We need a closure for the rear of an air cylinder's barrel. It stays in for life and must be airtight at 1.5 MPa.

The aluminium body offers a 33 mm H7 seat, with a step down to the 32 mm bore at its bottom. Take that step as the datum. Once the closure is in, the body's edge is formed inward over it. That lip has a 31.3 mm bore, lies between 2.3 and 3.5 mm from the step, and needs some room to flow inward. The body's rear face is at 4.5 mm, and nothing may stand beyond it.

On the inside, a rubber ring of 27 mm outside and 20.4 mm inside diameter strikes the closure with up to 3.1 kN at each return stroke. Quantity: 20,000 a year.

A plain disc is enough, turned from 6061-T6 bar and anodised. Its inner face and its rim are cut in one chucking, so the face sits square on the step.

The rim is 33.04 mm across. That is 0.04 mm over the seat as machined and 0.07 mm with the anodising, for an airtight press fit wetted with sealing compound. A 30° lead-in, 0.35 mm long, starts it into the seat.

The rim is 2.3 mm thick, so the lip closes directly onto it. Behind the rim the disc steps down to 30.8 mm, which leaves the lip 0.25 mm all round to flow into.

The full thickness is 3.5 mm, flush with the lip. The return blow is its worst load. It acts at a mean radius of 11.85 mm, and the lip holds at about 16 mm, so the bending moment across the disc is 3,100 x (16 − 11.85) / π = 4,095 N mm. On a section of 32 x 3.5 mm that makes about 63 MPa, which is low for this alloy. The struck face is flat, because the rubber ring needs an even seat.

CAD program (build123d, mm):

```python
"""Rear plate. A turned disc whose rim is stepped down to lie under the body's lip."""

from math import radians, tan
from build123d import *

STROKE = 10
LEAD_ANGLE = 30  # of the rim's lead-in, from the axis
LEAD_SLOPE = tan(radians(LEAD_ANGLE))
RIM_LEAD = 0.35  # length of that lead-in
RIM_TAPER = 2 * RIM_LEAD * LEAD_SLOPE
BODY_L = 33 + STROKE
PLATE_SEAT_D, PLATE_AT = 33, BODY_L - 4.5  # H7 seat of the rear plate, and its step
CAULK_DEPTH = 1  # recess that the ring punch leaves in the body's rear face
LIP_D, LIP_T = 31.3, 1.2  # the metal from that recess, closed over the plate's rim
LIP_AT = BODY_L - CAULK_DEPTH - LIP_T
PLATE_D = PLATE_SEAT_D + 0.04  # an airtight press fit, 0.07 tight over the anodising
PLATE_RIM_T = LIP_AT - PLATE_AT
PLATE_T = PLATE_RIM_T + LIP_T
PLATE_BACK_D = LIP_D - 0.5  # leaves the lip room to flow


def half_section(profile):
    """The face that a list of (diameter, z) encloses, beside the axis."""
    with BuildSketch(Plane.XZ) as section:
        with BuildLine():
            Polyline([(d / 2, z) for d, z in profile], close=True)
        make_face()
    return section.sketch


with BuildPart() as plate:
    revolve(half_section([(0, 0), (PLATE_D - RIM_TAPER, 0), (PLATE_D, RIM_LEAD), (PLATE_D, PLATE_RIM_T),
                          (PLATE_BACK_D, PLATE_RIM_T), (PLATE_BACK_D, PLATE_T), (0, PLATE_T)]))

result = plate.part
```
